Each of a drone's two motors needs a part between it and the nacelle's firewall: 600 a year.
- Datum: the motor's axis.
- Motor base: 35 mm across, four M3 threads on a cross of 19 and 25 mm. The shaft's end stands out 1 mm behind. The base has four 7 mm air openings on a 12 mm radius, at 45° to the cross.
- Firewall side: three M2.5 threaded inserts on a 20.1 mm radius, at 30°, 150° and 270°, their ends in one plane. An air tunnel 32 mm wide opens between them.
- Three motor wires pass through one of the air openings; from the back of the base they run in a sleeve 7.4 mm across.
- Room in the cowl: 24 mm above the axis, 26 mm below and to each side.
- Full thrust is 23 N, peak torque 0.43 N m. The motor runs hot.
- The motor must come off from the front.

Heat picks the material: the motor's base needs a conductor behind it, and nylon or plywood would soften or creep under the screws. I laser-cut 2 mm 6061 sheet and tumble off the burrs.

A 35 mm disc backs the whole motor base. Three arms, 7 mm wide, reach out to the inserts, where the screws clamp metal on metal. The 20.1 mm radius leaves a 4.5 mm screw head just clear of the motor's can, so a long key reaches it from the front. The load is small: 23 / 3 = 8 N of thrust and 0.43 / 0.0201 / 3 = 7 N from the torque on each arm.

A 9 mm centre hole clears the shaft's end. Four 7.5 mm holes line up with the motor's openings; three pass cooling air to the tunnel and the fourth holds the wires' sleeve, so the wires never touch a cut edge.

The part in CadQuery (millimetres):

```python
"""Motor plate. Carries the motor and spreads its heat. It comes off by three screws, reached from the front beside the bell."""

import math
import cadquery as cq

GLUE = 0.1
MOUNT_SCREW_R = 20.1
MOTOR_PLATE_T, MOTOR_PLATE_ARM, VENT_R, PHASE_SLEEVE_D = 2, 7, 12, 7.4
MOTOR_HOLES = [(9.5, 0), (-9.5, 0), (0, 12.5), (0, -12.5)]  # M3 on the 19 x 25 cross of a 28 mm stator
MOTOR_D = 35
MOUNT_SCREWS = [(MOUNT_SCREW_R * math.cos(math.radians(a)), MOUNT_SCREW_R * math.sin(math.radians(a))) for a in (30, 150, 270)]

part = cq.Workplane("XY").circle(MOTOR_D / 2).extrude(MOTOR_PLATE_T)
for a in (30, 150, 270):
    arm = (
        cq.Workplane("XY")
        .center(MOUNT_SCREW_R / 2, 0)
        .slot2D(MOUNT_SCREW_R + MOTOR_PLATE_ARM, MOTOR_PLATE_ARM)
        .extrude(MOTOR_PLATE_T)
        .rotate((0, 0, 0), (0, 0, 1), a)
    )
    part = part.union(arm)

result = (
    part.faces(">Z")
    .workplane(origin=(0, 0, 0))
    .hole(2 * 4.5)
    .pushPoints(MOTOR_HOLES)
    .hole(2 * 1.7)
    .pushPoints(MOUNT_SCREWS)
    .hole(2 * 1.35)
    .polarArray(VENT_R, 45, 360, 4)
    .hole(PHASE_SLEEVE_D + GLUE)  # cooling air, and the three phases in their sleeve
)
```
